The roof of an outdoor meter box has to shed rain over the joint between body and removable cover. The body is 290 mm wide outside. Measured forward from its outer back face, the cover's front is at 124; the cover's top edge lies 9 below the roof's upper surface and must be overlapped by 8, yet be free to drop out downward. A conduit hub stands on the roof, centred 63 from the back, with four M5 x 8 screws on a 66 mm square through its 4 mm flange. Its underside has a round recess 3.2 deep and at least 67 across, and its throat is 52.5. Water must not creep under the hub into the box. We build 20,000 boxes a year.

Overlap and release fix the skirt: 17 mm deep all round, it covers the top 8 mm of the cover, which comes free once it has dropped a little further. The skirt is 290 x 126 inside, so it fits over the body and leaves 2 mm in front of the cover.

It is 1.5 mm galvanised steel, made in a die and folded on a press brake, then spot welded to the body and powder coated with it.

The hub opening is 64 mm, with its edge drawn up into a 2.5 mm collar. The collar stands inside the hub's recess, so water creeping under the flange meets an upstand instead of an open edge. The four M5 holes have collars drawn inward, which double the thread from 1.5 to 3 mm; a screw with 4 mm below the flange fills them.

CAD program (FreeCAD, mm):

```python
"""Cap. Upside down: the weather face is z = 0."""

import FreeCAD as App
import Part
from FreeCAD import Vector
import math

T, R = 1.5, 1.5  # sheet, inner bend radius
RO = T + R
WIDTH = 290
CAP_DEPTH, SKIRT, SEAM = 129, 17, 0.5
HUB_OPENING, HUB_COLLAR, HUB_BOLTS = 64, 2.5, 66


def flange(length, height, ear=0):
    """A flange along x, bent up from the edge of a plate that lies toward -y; its ears close the corners."""
    x = -length / 2
    c = math.sqrt(0.5)
    outer = Part.Arc(Vector(x, 0, 0), Vector(x, RO * c, RO - RO * c), Vector(x, RO, RO))
    inner = Part.Arc(Vector(x, R, RO), Vector(x, R * c, RO - R * c), Vector(x, 0, T))
    section = Part.Wire([
        outer.toShape(),
        Part.makeLine(Vector(x, RO, RO), Vector(x, R, RO)),
        inner.toShape(),
        Part.makeLine(Vector(x, 0, T), Vector(x, 0, 0)),
    ])
    bend = Part.Face(section).extrude(Vector(length, 0, 0))
    wall = Part.makeBox(length + 2 * ear, T, height - RO, Vector(x - ear, R, RO))
    return bend.fuse(wall)


span, deep = WIDTH - 2 * R, CAP_DEPTH - 2 * RO
plate = Part.makeBox(span, deep, T, Vector(-span / 2, -deep / 2, 0))

long_flange = flange(span, SKIRT, RO).translated(Vector(0, deep / 2, 0))
short_flange = flange(deep, SKIRT, R - SEAM).translated(Vector(0, span / 2, 0))
added = []
for angle in (0, 180):
    added.append(long_flange.rotated(Vector(0, 0, 0), Vector(0, 0, 1), angle))
    added.append(short_flange.rotated(Vector(0, 0, 0), Vector(0, 0, 1), angle + 90))

added.append(Part.makeCylinder((HUB_OPENING + T) / 2, HUB_COLLAR, Vector(0, 0, -HUB_COLLAR)))
holes = [Part.makeCylinder(HUB_OPENING / 2, 2 * SKIRT, Vector(0, 0, -SKIRT))]
for x in (-HUB_BOLTS / 2, HUB_BOLTS / 2):
    for y in (-HUB_BOLTS / 2, HUB_BOLTS / 2):
        added.append(Part.makeCylinder((5 + T) / 2, 2 * T, Vector(x, y, 0)))
        holes.append(Part.makeCylinder(5 / 2, 2 * SKIRT, Vector(x, y, -SKIRT)))

cap = plate.multiFuse(added).cut(holes).removeSplitter()

result = cap
Part.show(result)
```
